The shaft of a levitated vacuum pump carries a steel disc between two ring magnets. We need the lower magnet's iron, which pulls the disc down and holds the shaft when the pump hangs inverted. It also fixes the disc's running gaps. Heights are in mm below the upper magnet's flat underside, against which this part is clamped.

- Disc: 50 across, from 0.3 to 4.3, with a 0.3 gap on each face.
- Shaft nut: 20 across, from 4.3 to 12.3, turning at 58,800 rpm.
- Coil: 44.8 × 31.2 × 8, 260 turns, 1.5 A at most. Its leads leave downward at radius 19, 157.5°.
- Pull: 14 N at under 0.5 A.
- Clamping: three M4 screws from below, on a 76 circle at 90°, 210° and 330°.
- Sensor board: three M3 screws from below, on a 60 circle at the same angles.
- Other leads pass at radius 28.5 and 0, 45, 72, 112.5, 135, 180 and 270°. They need ways 6 wide, and the part must come off past them.
- Yearly need: 1,000, for grease-free fore-vacuum.

Both gaps depend on one depth, so I make the magnet and its spacing rim in one piece. The rim stands 4.6 mm above the poles: 4 mm of disc and two gaps of 0.3. It is turned from S235, a good flux carrier, then drilled, slotted and nickel-plated.

The inner pole runs from 23 to 31 mm across, and the disc covers the outer one from 45 to 50. Together they give 712 mm². At 0.41 A the field is μ₀ · 260 · 0.41 / 0.6 mm = 0.22 T, which pulls 14 N. The 23 mm bore leaves 1.5 mm round the spinning nut.

The groove is 8.5 mm deep, so the coil lies 0.5 mm below the poles. Its floor is 2.5 mm thick. The rim touches the upper magnet's iron, so flux also returns through that magnet's poles, which face 781 mm² of the disc. At 1.5 A with the disc centred, this brings the floor to about 1.8 T at the groove's inner wall. That is past the knee of S235, at about 1.5 T, so the last of the current adds less pull. At under 0.5 A the floor stays well below 1 T, and saturation takes nothing from the 14 N. Nor does the upper magnet's iron. At 0.41 A its poles pull the disc up with 3.2 N, but the return through them raises the field at my inner pole from 0.22 to 0.35 T and lowers it to 0.10 T at the outer one. These pull down with 16.1 and 1.5 N, which leaves 14.4 N.

The rim's bore is 66 mm. That leaves 8 mm of air beside the disc, so little flux strays sideways. Seven slots, open to the outside, let the yoke come off past the leads. A 4 mm hole takes the coil's own.

The model, in build123d:

```python
"""Lower yoke. Pulls the thrust disc down; its rim sets both axial gaps.
The part is drawn upward from its underside at z = 0; the upper magnet's underside, from which the brief measures down, is at z = 15.6.
Names that end in _Z, and the z of cores and leads, are heights above the pump's floor."""

from collections import namedtuple
from math import cos, radians, sin
from build123d import *

PITCH = {2.5: 0.45, 3: 0.5, 4: 0.7, 5: 0.8, 8: 1.25}  # metric coarse threads
CLEAR = {2.5: 2.9, 3: 3.4, 4: 4.5, 5: 5.5, 8: 9}
TAP = {"cooler": 7, "port": 9.5, "casing": 10, "column": 7.5, "block": 12.5, "cover": 9.5,  # thread depths
       "upper retainer": 6.5, "lower retainer": 4.5, "board": 6.5, "rotor": 11, "balance": 6}
EDGE = 0.5
COLUMN_Z = 42
Core = namedtuple("Core", "z h d")
UPPER_SENSOR, UPPER_BEARING, MOTOR = Core(155, 4, 58), Core(128, 20, 59), Core(99, 16, 60)
LOWER_BEARING, LOWER_SENSOR = Core(74, 10, 61), Core(61, 4, 62)
Slots = namedtuple("Slots", "count tooth inner outer end_turns")
MOTOR_SLOTS = Slots(12, 3, 16.2, 23, 8)
TURNS_OUT = 25
COIL_OUT = 23
BEAD_D, BEAD_H, BEAD_R = 2.5, 2, 22  # thermistor, under the motor's end turns
BEAD_Z = MOTOR.z - MOTOR_SLOTS.end_turns - BEAD_H
YOKE_D = 84
YOKE_T = 11
YOKE_FLANGE = 7
YOKE_SPIGOT = 66
THRUST_IN = 31
THRUST_OUT = 45
THRUST_DEPTH = 8.5
NUT_ROOM = 23
DISC_T = 4
AXIAL_GAP = 0.3
YOKE_BOLTS = PolarLocations(76 / 2, 3, 90)
WAY_R, WAY_W, LEAD_HOLE, EXIT_R = 28.5, 6, 4, 21
THRUST_R = (THRUST_IN + THRUST_OUT) / 4
UPPER_YOKE_Z = COLUMN_Z - YOKE_FLANGE
DISC_Z = UPPER_YOKE_Z - AXIAL_GAP - DISC_T
LOWER_YOKE_Z = DISC_Z - AXIAL_GAP - YOKE_T
POST_R = 30
BOARD_BOLTS = PolarLocations(POST_R, 3, 90)
Lead = namedtuple("Lead", "ref r angle z awg amps nets")
LINK_R = COIL_OUT - EDGE
PEAK_AMPS = 1.5
MOTOR_AMPS = 5.4
LEADS = {
    "Motor winding-1": Lead(None, TURNS_OUT, 270, MOTOR.z - 2, 22, MOTOR_AMPS / 2, "U U V V W W"),
    "Upper bearing winding-1": Lead("J4", TURNS_OUT, 0, UPPER_BEARING.z - 2, 26, PEAK_AMPS, "AX1 AX0 AX2 AY1 AY0 AY2"),
    "Lower bearing winding-1": Lead("J5", LINK_R, 45, LOWER_BEARING.z - 3.5, 26, PEAK_AMPS, "BX1 BX0 BX2 BY1 BY0 BY2"),
    "Thrust coil-1": Lead("J6", EXIT_R, 72, UPPER_YOKE_Z + THRUST_DEPTH, 26, PEAK_AMPS, "UP1 UP2"),
    "Thrust coil-2": Lead("J7", THRUST_R, 157.5, LOWER_YOKE_Z + YOKE_T - THRUST_DEPTH, 26, PEAK_AMPS, "DOWN1 DOWN2"),
    "Sensor winding-1": Lead("J8", LINK_R, 180, UPPER_SENSOR.z - 2, 28, 0.04, "EXC1 EXC2 SAX SAY GND"),
    "Sensor winding-2": Lead("J9", LINK_R, 112.5, LOWER_SENSOR.z - 2, 28, 0.04, "EXC1 EXC2 SBX SBY GND"),
    "Thermistor-1": Lead("J10", BEAD_R + BEAD_D / 2, 135, BEAD_Z + BEAD_H / 2, 28, 0.001, "TEMP GND"),
}
UP = (Align.CENTER, Align.CENTER, Align.MIN)
OUT = (Align.MIN, Align.CENTER)


def polar(r, angle, z=0):
    return r * cos(radians(angle)), r * sin(radians(angle)), z


WAYS = [lead.angle for lead in LEADS.values() if lead.z > DISC_Z]


def half_section(*corners):
    """The outline of a turned piece, as (diameter, height)."""
    Polygon(*[(d / 2, z) for d, z in corners], align=None)


def on(face, pattern):
    return [face.location * place for place in pattern]


def above(pattern, z):
    return on(Plane.XY.offset(z), pattern)


def below(pattern, z=0):
    return [place * Rot(180, 0, 0) for place in above(pattern, z)]


def tapped(size, depth):
    Hole(size / 2, depth)
    Hole((size - PITCH[size]) / 2, depth + 2 * PITCH[size])


def ring(outside, bore, height):
    with BuildPart() as part:
        Cylinder(outside / 2, height, align=UP)
        Hole(bore / 2)
    return part.part


def lead_ways(angles, r, floor=0):
    """Slots that are open to the rim, so that a yoke comes off past the leads and their plugs."""
    with BuildSketch(Plane.XY.offset(floor)) as ways, Locations([Rot(0, 0, angle) * Pos(r - WAY_W / 2, 0) for angle in angles]):
        SlotOverall(YOKE_D / 2, WAY_W, align=OUT)
    extrude(ways.sketch, YOKE_D, mode=Mode.SUBTRACT)


def yoke_holes():
    with YOKE_BOLTS:
        Hole(CLEAR[4] / 2)
    lead_ways(WAYS, WAY_R)


rim, groove = UPPER_YOKE_Z - LOWER_YOKE_Z, ring(THRUST_OUT, THRUST_IN, THRUST_DEPTH)
with BuildPart() as yoke:
    with BuildSketch(Plane.XZ):
        half_section((NUT_ROOM, 0), (YOKE_D, 0), (YOKE_D, rim), (YOKE_SPIGOT, rim), (YOKE_SPIGOT, YOKE_T), (NUT_ROOM, YOKE_T))
    revolve()
    with Locations((0, 0, YOKE_T - THRUST_DEPTH)):
        add(groove, mode=Mode.SUBTRACT)
    yoke_holes()
    with Locations(polar(THRUST_R, LEADS["Thrust coil-2"].angle)):
        Hole(LEAD_HOLE / 2)
    with Locations(below(BOARD_BOLTS)):
        tapped(3, TAP["board"])

result = yoke.part
```
